This part carries up to 200 N m from a strain wave gear to the next link of a robot arm. Zero is the gear's output face. The gear ring is 84.98 mm across and has sixteen M4 holes on a 77 mm circle, tightened to 4 N m. The link's collar, of 103 mm bore, seats 9 mm out from zero; ten radial M4x10 screws pass its 4 mm wall 5.8 mm back from that seat, and a 3 mm dowel hole lies 47.5 mm off the axis, midway between two screws. Inside the collar, 88 mm is open to 5.5 mm beyond the seat, and 74 mm further on. The motor shaft's front bearing, 42 mm across, reaches from zero to 7 mm out, with a 1 mm spring washer beyond; it must run within 0.015 mm of the gear's axis. A 20 mm cable tube turns with the part. Grease must stay in the gear. Annual quantity: 1,500.

Everything here is round and centred on one axis, so the part is turned. An M4 at 4 N m pulls about 5 kN, and its head presses with 5,000/22.6 = 220 MPa. That is close to the yield of 6061, so I take 7075-T6.

A rim 2 mm high fits round the gear ring. This pilot and the 42 mm bearing seat are fine-bored in one set-up, which is how they stay within 0.015 mm. The sixteen screws share 200/0.0385 = 5.2 kN, or 325 N each, carried by friction.

The spigot is 102.98 mm across and has ten blind M4 threads and a pressed dowel for the link. Behind bearing and washer only 1 mm of the plate would remain, too little to hold the cable tube. A 49 mm boss, 7 mm high, stands in the collar's open middle and gives the tube 8 mm of press fit. A recess 0.8 mm deep in the gear face takes a 1 mm O-ring that keeps the grease in.

The model, in build123d:

```python
"""Large output flange. The gear's output face, the brief's zero, lies at z = -63, and outward is -Z."""

import math
from collections import namedtuple
from types import SimpleNamespace
from build123d import *

FIT = 0.02  # off the radius of a spigot, and of a seat for retaining compound
SEAM_FIT = 0.01  # off the radius of a seam's spigot
LARGE = SimpleNamespace(
    name="Large", r=57, front=-60, neck=70, blend=10, ring=12, rim=54, slope=11,
    top=96, crown=6, cap_taper=3.4, cap_corner=5, cap_wall=2.4, bead=3.5, well=3.15, cap_posts=(90, 210, 330), clock=0,
    collar=55.5, pilot=51.5, throat=44, dowel_at=47.5, m=4, seam_screws=10, seam_screw=10,  # collar
    gear=55, seat=-29, gear_length=23.5, gear_circle=51, gear_screws=12, gear_screw=35,  # size 25 gear
    spline=42.5, spline_width=10, pitch=31.75, out_circle=38.5, out_screws=16, out_screw=25, glands=(46.5, 34.5),  # its output
    journal=15, wave=16, land=17.5, middle=16.5, brake_seat=14, shaft_bore=11.75, shoulder=13,  # motor shaft
    bearing=21, bearing_width=7, bulkhead=-19, seal=3.5, shim=20, hub=7, tube=10, tube_stock=22.225, tube_bore=8.5, tube_bearing=13.5,
    stator=42.5, shrink=0.05, stack=(-12, 6), winding=5.5, air_gap=31.5, rotor_bore=25.5,
    room=53.5, shield=(15, 22), shield_screws=(75, 180, 285), fine=3, shield_screw=12,
    brake=36, brake_length=12.5, brake_circle=32.5, brake_screw=14, flat=0.7, track=(17, 24.5), set_screw=3,
    post_circle=47, posts=(90, 210, 330), post_lengths=(22, 12, 20), plate=6, board=51,
    notch=42, notch_width=14, ways=dict(bus=343, motor=140, encoder=265, brake=45), neck_way=-4.75, lane=0,  # cable ways
    leg_pitch=7, leg=(10, -16.2, -24.4), peg=3, motor_pegs=(-10.05, 5.7),  # the bridge's transistors and shunts, and the pegs, from the Mega-Fit motor socket's pins
    onward="+48V", phase_pin=4, gauge=14, lead_pitch=2.5, amps=16, leads=dict(J1=77, J2=46, J3=72, J4=74, J5=69, J6=56, J7=57, J8=34),  # wires and their lengths
    plugs=dict(J1=(40, 11, 90), J2=(21, -20, 90), J3=(2, 25, 90), J4=(22, 23, 0), J5=(-11, -33, 0), J6=(3, -33, 0), J7=(43, -1, 90), J8=(20, -36, 0)),  # x, y and turn
    bus=dict(tube=[(2, 0, 12), (14, 0, 20), (30, -3, 21), (37, -13, 18)], J1=[(44, -11, 14), (41, 0, 23)], J2=[(30, -29, 10), (23, -26, 24)],
             J7=[(44, -7, 14)], J8=[(29, -31, 9), (22, -34, 14)], J3=[(-37, 27, 5)]),  # ways over the board
    pair=dict(by="Mini-Fit 2x3", at=(76, 0, -8), joint=(92, (58, -20, 8), (68, -30, -5)), link=(125, (108, 10, 28), (88, 30, 2))),  # the plug pair in the neck, and its two tails
)
SMALL = SimpleNamespace(
    name="Small", r=37, front=-48, neck=42, blend=7, ring=10, rim=28, slope=21,
    top=70, crown=5, cap_taper=1.8, cap_corner=4.5, cap_wall=2, bead=3, well=3.5, cap_posts=(150, 330), clock=30,
    collar=35.5, pilot=32, throat=25.5, dowel_at=28.7, m=3, seam_screws=8, seam_screw=8,  # collar
    gear=35, seat=-28, gear_length=16, gear_circle=32, gear_screws=8, gear_screw=25,  # size 14 gear
    spline=25, spline_width=6.5, pitch=17.8, out_circle=22, out_screws=8, out_screw=18, glands=(29, 19.5),  # its output
    journal=8.5, wave=9.5, land=11, middle=9.8, brake_seat=8, shaft_bore=6.75, shoulder=-3,  # motor shaft
    bearing=13, bearing_width=5, bulkhead=-21.5, seal=3, shim=11, hub=4, tube=6, tube_stock=12.7, tube_bore=4.75, tube_bearing=9,
    stator=25, shrink=0.04, stack=(-16.5, -8.5), winding=4, air_gap=17.5, rotor_bore=13,
    room=34, shield=(-1.5, 4), shield_screws=(45, 180, 255), fine=2.5, shield_screw=10,
    brake=23, brake_length=11, brake_circle=20, brake_screw=12, flat=0.4, track=(10.25, 17), set_screw=2,
    post_circle=28.5, posts=(60, 150, 240, 330), post_lengths=(20, 11, 15), plate=5.5, board=32,
    notch=26, notch_width=10, ways=dict(bus=346, motor=112, encoder=195, brake=285), neck_way=-8, lane=1.8,  # cable ways; bus and tool line share the tube
    leg_pitch=4.6, leg=(5.2, -10.5, -15.7), peg=1.7, motor_pegs=(-7.18, 2.5),  # the bridge's transistors and shunts, and the pegs, from the Nano-Fit motor socket's pins
    onward="+48V_FUSED", phase_pin=1, gauge=22, lead_pitch=1.5, amps=5, leads=dict(J1=67, J2=27, J3=74, J4=63, J5=53, J6=46, J7=71, J8=40),  # wires and their lengths
    plugs=dict(J1=(20.5, -8.25, 90), J2=(12.5, 5, 270), J3=(3.5, 15.5, 180), J4=(-1, -22.5, 0), J5=(-22, 1, 90), J6=(-18, -11, 90), J7=(12.3, 12, 0), J8=(-1, -15, 0)),  # x, y and turn
    bus=dict(tube=[(0, 0, 9), (-1, 6, 17), (6, 13, 19), (15, 9, 19), (22, -1, 18), (22, -7, 15)], J1=[(28.5, -3, 6), (28, 8, 6), (24.5, 15.5, 5)], J2=[(18, -19, 5), (14, -20, 3)],
             J7=[(27, -3, 11), (23, 9, 14), (15, 13, 14)], J8=[(17, -21, 6), (11, -20, 11), (2, -15, 14)], J3=[(-14, 26, 5), (-19, 20, 4)]),  # ways over the board
    pair=dict(by="Nano-Fit 2x3", at=(50, 0, -6), joint=(74, (37, -4, -2), (42, -19, -6)), link=(100, (84, 6, 22), (62, 20, -2))),  # the plug pair in the neck, and its two tails
)
BOARD = 1.6
GLAND = 0.8
DOWEL, DOWEL_LENGTH = 3, 8  # clocks each seam
THIN_BEARING = 4  # width of the cable tube's bearing
WAVE_WASHER = 1  # fitted height, under the front bearing's sliding outer ring
SHIM = 1.5
TRACK_HUB = 3.2
READ_GAP = 0.4
HEAD_HEIGHT = 3
for s in (LARGE, SMALL):
    s.seam = s.front - s.ring  # the output flange's face
    s.out = s.seat - s.gear_length - 0.5 - s.spline_width  # the circular spline's face
    s.nose = s.out - s.bearing_width  # the outer face of the front bearing
    s.tube_stop = s.nose - WAVE_WASHER
    s.hub_end = s.seam - s.hub
    s.screw_height = s.ring / 2 - 0.2  # seam screws above the collar's root
    s.plate_z = s.shield[1] + s.post_lengths[0]
    s.board_z = s.plate_z + s.plate + s.post_lengths[1]
    s.tube_end = s.board_z + BOARD + 1
    s.boss_z = s.board_z + BOARD + s.post_lengths[2]
    s.motor_track = s.plate_z - HEAD_HEIGHT - READ_GAP
    s.out_track = s.plate_z + s.plate + HEAD_HEIGHT + READ_GAP
    s.shim_z = s.motor_track - TRACK_HUB - SHIM  # the end of the brake hub
    s.tail, s.tube_tail = s.brake_seat - 0.3, s.tube - 0.2  # shaft and cable tube under the encoder hubs
    s.rear = s.shoulder + s.bearing_width  # the back of the rear bearing
    s.tube_z = s.plate_z + s.plate + 0.5 - THIN_BEARING  # the floor of the tube bearing's seat
    s.cap_screws = [angle + s.clock for angle in s.cap_posts]
    s.lead = (s.stator + s.air_gap) / 2  # where the phases leave the winding
THREAD = {2: 0.4, 2.5: 0.45, 3: 0.5, 4: 0.7, 5: 0.8, 6: 1, 8: 1.25, 12: 0.75}  # pitch; M12 is a fine panel thread
CLEAR = {2: 2.4, 2.5: 2.9, 3: 3.4, 4: 4.5, 5: 5.5, 6: 6.6, 8: 9}
POINT = 0.3  # a drill's point, in diameters
FLIP = Rot(180, 0, 0)
Holes = namedtuple("Holes", "kind d depth places through head sink", defaults=(False, None, None))


def even(count, start=0):
    return [start + k * 360 / count for k in range(count)]


def polar(angle, radius, z=0):
    return Rot(0, 0, angle) * Pos(radius, 0, z)


def circle(radius, angles, z, under=False):
    return [polar(a, radius, z) * (FLIP if under else Location()) for a in angles]


def radial(radius, angles, z):
    return [polar(a, radius, z) * Rot(0, 90, 0) for a in angles]


def corners(points):
    """An outline whose corners (a, b, c) are chamfered by c."""
    out = []
    for k, p in enumerate(points):
        for q in (points[k - 1], points[(k + 1) % len(points)]) if len(p) == 3 else [None]:
            t = p[2] / math.dist(p[:2], q[:2]) if q else 0
            out.append((p[0] + t * (q[0] - p[0]), p[1] + t * (q[1] - p[1])) if q else p)
    return out


def turned(points, mode=Mode.ADD, at=Location()):
    """Revolves a half section (radius, z) about the Z axis of at."""
    with BuildSketch(Plane.XZ) as half:
        Polygon(*corners(points), align=None)
    revolve(half.sketch.moved(at), at.z_axis, mode=mode)


def pilot_hole(holes):
    """Diameter and full depth of the drill that goes first."""
    if holes.kind == "tap":
        d = holes.d - THREAD[holes.d]
        return round(d, 2 if d < 3 else 1), holes.depth + (0 if holes.through else 2 * THREAD[holes.d])
    return (holes.d - 0.2, holes.depth + 0.55 * (not holes.through)) if holes.kind == "ream" else (holes.d, holes.depth)


def drill(*patterns):
    for holes in patterns:
        r, (core, deep) = holes.d / 2, pilot_hole(holes)
        mouth = [(r, 0.2)]
        if holes.head:
            mouth = [(holes.head[0] / 2, 0.2), (holes.head[0] / 2, -holes.head[1]), (r, -holes.head[1])]
        if holes.sink:
            mouth = [(holes.sink / 2 + 0.2, 0.2), (r, r - holes.sink / 2)]
        floor = [(core / 2, -holes.depth), (core / 2, -deep)] if deep > holes.depth else []
        with BuildPart() as cutter:
            turned([(0, 0.2), *mouth, (r, -holes.depth), *floor, (0, -deep - (0 if holes.through else POINT * core))])
        with Locations(*holes.places):
            add(cutter.part, mode=Mode.SUBTRACT)


def seam_angles(s):
    return even(s.seam_screws, 180 / s.seam_screws)


def spigot_holes(s, at, bore=None):
    places = [at * p for p in radial(s.pilot - SEAM_FIT, seam_angles(s), s.screw_height)]
    depth = s.pilot - bore + 0.5 if bore else s.seam_screw - (s.collar - s.pilot) + 1.5
    return dict(seam=Holes("tap", s.m, depth, places, bool(bore)),
                dowel=Holes("ream", DOWEL - 0.02, DOWEL_LENGTH / 2, [at * Pos(s.dowel_at, 0, 0) * FLIP]))


def output_flange_section(s, stock=0):
    """The shaft's front bearing sits in it, beside the wave generator, and is centred by the circular spline's own pilot. stock stays on these two seats."""
    back, hub, pilot, bearing = s.front - 1, s.bearing + 3.5, s.spline - FIT / 2 - stock, s.bearing - stock
    return [(s.tube, s.hub_end, 0.3), (hub, s.hub_end, 2), (hub, s.seam), (s.pilot - SEAM_FIT, s.seam, 0.6), (s.pilot - SEAM_FIT, back, 0.5), (pilot, back, 0.4 + stock),
            (pilot, s.out), (s.glands[1], s.out), (s.glands[1], s.out - GLAND), (bearing, s.out - GLAND, 0.4 + stock), (bearing, s.tube_stop), (s.tube, s.tube_stop, 0.2)]


def output_flange_holes(s):
    return dict(gear=Holes("drill", CLEAR[s.m], s.out - s.seam, circle(s.out_circle, even(s.out_screws), s.seam, True), True),
                **spigot_holes(s, Pos(0, 0, s.seam)))


LARGE.units = dict(
    gear=("strain wave reducer, high-torque hat unit 25 with crossed roller bearing, 100 to 1, 87 N m, peak 204 N m, input bore 32 H6 with two flats", (150, 520, 350, 190, 110)),
    motor=("frameless torque motor 85 x 18, bore 51, 48 V, 1.9 N m, 3100 rpm", (228, 195, 156)),
    brake=("thin spring-applied brake 2 N m, 48 V 7 W, splined hub, bore 28 with two flats", (190, 42, 18, 30)),
    bearing=("sealed thin section bearing 6806-2RS, 30 x 42 x 7", 24), tube=("thin section bearing 6704, 20 x 27 x 4", 6), track=14, shim=7.5, rated=87, peak=200, speed=180)
SMALL.units = dict(
    gear=("strain wave reducer, high-torque hat unit 14 with crossed roller bearing, 100 to 1, 10 N m, peak 36 N m, input bore 19 H6 with two flats", (38, 160, 70, 42, 22)),
    motor=("frameless torque motor 50 x 8, bore 26, 48 V, 0.25 N m, 5000 rpm", (40, 43, 32)),
    brake=("thin spring-applied brake 0.3 N m, 48 V 4 W, splined hub, bore 16 with two flats", (60, 16, 6, 13)),
    bearing=("sealed thin section bearing 6803-2RS, 17 x 26 x 5", 8), tube=("thin section bearing 6701, 12 x 18 x 4", 3), track=8, shim=2.1, rated=10, peak=36, speed=225)
s = LARGE

with BuildPart() as flange:
    turned(output_flange_section(s))
    drill(*output_flange_holes(s).values())

result = flange.part
```
